Two M5 x 0.5 sensors, 30 mm long, watch a 22 mm target on the axis of a tool changer, with a 0.6 mm gap. They lie one above the other, pointing at the axis. We want them set and tested on the bench, then fitted as one unit from the back.

Datum is the plate's rear seat. The sensor axes lie 13.8 mm above it, in a channel 14 wide and 18 deep, and 2.2 below it, in a cover pocket 38 wide and 7 deep. Along the sensors, keep between 14 and 30 mm from the target's axis, so that their plugs stay free. The plate has two M3 threads, 8 deep, 12 mm either side of the channel's middle and 21.5 from the target's axis. 120 a year; the robot moves hard, but the sensors weigh only 4 g each.

The two sensors sit on either side of the seat, one in the channel and one in the cover pocket, so the holder becomes a tee. Its stem stands in the channel: 13.7 mm wide for a 0.15 mm gap each side, which keeps it square, and 17.7 high, just short of the channel's floor. Its bar, 34 by 6.5 mm, lies on the seat and leaves 0.5 mm to the pocket's floor.

Both sensors screw into threads through the full 9 mm thickness, so each gap is set by turning the sensor and held by a lock nut on the outer face. Nothing changes when the unit goes in.

Two M3 countersunk screws pass through the bar from behind, with their heads sunk so that the cover closes over them. The load is trivial, so 6061-T6 is milled stem up on a carrier, faced off and tapped.

CAD program (build123d, mm):

```python
"""Sensor holder. A tee whose stem stands in the sensor channel: x runs along the bar, y is the height, z is the sensors' axis."""

from build123d import *

CLEARANCE = {3: 3.4, 5: 5.5, 6: 6.6, 8: 9, 16: 17.5}
PILOT_SEAT = -56
SMALL_M = 3
SMALL_SINK_D = 6.9
SENSOR_HEIGHTS = (-42.2, -58.2)
SENSOR_D = 5
CHANNEL_W = 14
HOLDER_T = 9
HOLDER_L = 34
HOLDER_BAR_T = 6.5
HOLDER_STEM = 17.7
HOLDER_PLAY = 0.3
HOLDER_SCREW_OFFSET = 12
DOWN = (Align.CENTER, Align.CENTER, Align.MAX)


def hole(d, depth, lead=0):
    Cylinder(d / 2, depth, align=DOWN, mode=Mode.SUBTRACT)
    if lead:
        Cone(d / 2, d / 2 + lead, lead, align=DOWN, mode=Mode.SUBTRACT)


with BuildPart() as holder:
    with BuildSketch():
        Rectangle(HOLDER_L, HOLDER_BAR_T, align=(Align.CENTER, Align.MAX))
        Rectangle(CHANNEL_W - HOLDER_PLAY, HOLDER_STEM, align=(Align.CENTER, Align.MIN))
    extrude(amount=HOLDER_T)
    with Locations([(0, h - PILOT_SEAT, HOLDER_T) for h in SENSOR_HEIGHTS]):
        hole(SENSOR_D, HOLDER_T)
    with Locations([Pos(t, -HOLDER_BAR_T, HOLDER_T / 2) * Rot(90, 0, 0) for t in (-HOLDER_SCREW_OFFSET, HOLDER_SCREW_OFFSET)]):
        hole(CLEARANCE[SMALL_M], HOLDER_BAR_T, (SMALL_SINK_D - CLEARANCE[SMALL_M]) / 2)

result = holder.part
```
